- Magnetic core of a control transformer of about 95 VA: 480 V to 120 V, 60 Hz, running continuously.
- Datum: the coil's centre; y along the coil's axis, x across it, z through the coil's longer side.
- Coil: wound on a bobbin before the core goes in. Its bore is at least 28.4 mm in x and 43.4 mm in z; it is 41.6 mm long in y, and its flanges reach x = ±27.55.
- Primary: 1,212 turns across 480 V.
- Flux density: under 1.4 T.
- Fixing: four M4 bolts along z at (±35, ±28). They clamp brackets on one face and a terminal block on the other.
- Indoor cabinet air; low hum.
- 3,000 cores a year.

The coil is wound first, so the core must open. Stamped E and I sheets do that, and the standard EI 84 shape fits this bobbin: a 28 mm tongue and windows 14 × 42 mm. Stacked 43 mm high, it fills the bore with about 0.2 mm a side.

The tongue's area is 28 × 43 = 1,204 mm². Then 480 / (4.44 × 60 × 1,212 × 0.001204) = 1.23 T, or about 1.3 T once the gaps between sheets are counted. The outer limbs and yokes are 14 mm wide, because each carries half the tongue's flux.

I use 0.5 mm M400-50A sheet, about 82 layers. They are laced in from alternate ends so that every joint is lapped; a butt joint would need more magnetising current. Four 4.5 mm holes take the bolts. Varnish under vacuum binds the sheets and quietens the hum.

The part in OpenSCAD (millimetres):

```openscad
// Transformer core. Loose E and I sheets, laced through the wound bobbin from alternate ends so that each joint is lapped, then bolted and varnished under vacuum.
// Z = 0 is the plane that the transformer's brackets stand on; the coil's centre is at (0, 0, 48.5).

$fn = 96;

function four(u, v) = [[-u, -v], [u, -v], [-u, v], [u, v]];

CLEAR_4 = 4.5;  // clearance holes
EI = 84;
STACK_Z = [27, 70];
EI_STEP = EI / 6;
CORE_BOLTS = four(2.5 * EI_STEP, 2 * EI_STEP);

module sheet() {
    difference() {
        square([EI, 5 * EI_STEP], center = true);
        for (side = [-1, 1])
            translate([side * 1.5 * EI_STEP, 0])
                square([EI_STEP, EI / 2], center = true);
        for (p = CORE_BOLTS)
            translate(p)
                circle(d = CLEAR_4);
    }
}

module core() {
    translate([0, 0, STACK_Z[0]])
        linear_extrude(height = STACK_Z[1] - STACK_Z[0])
            sheet();
}

core();
```
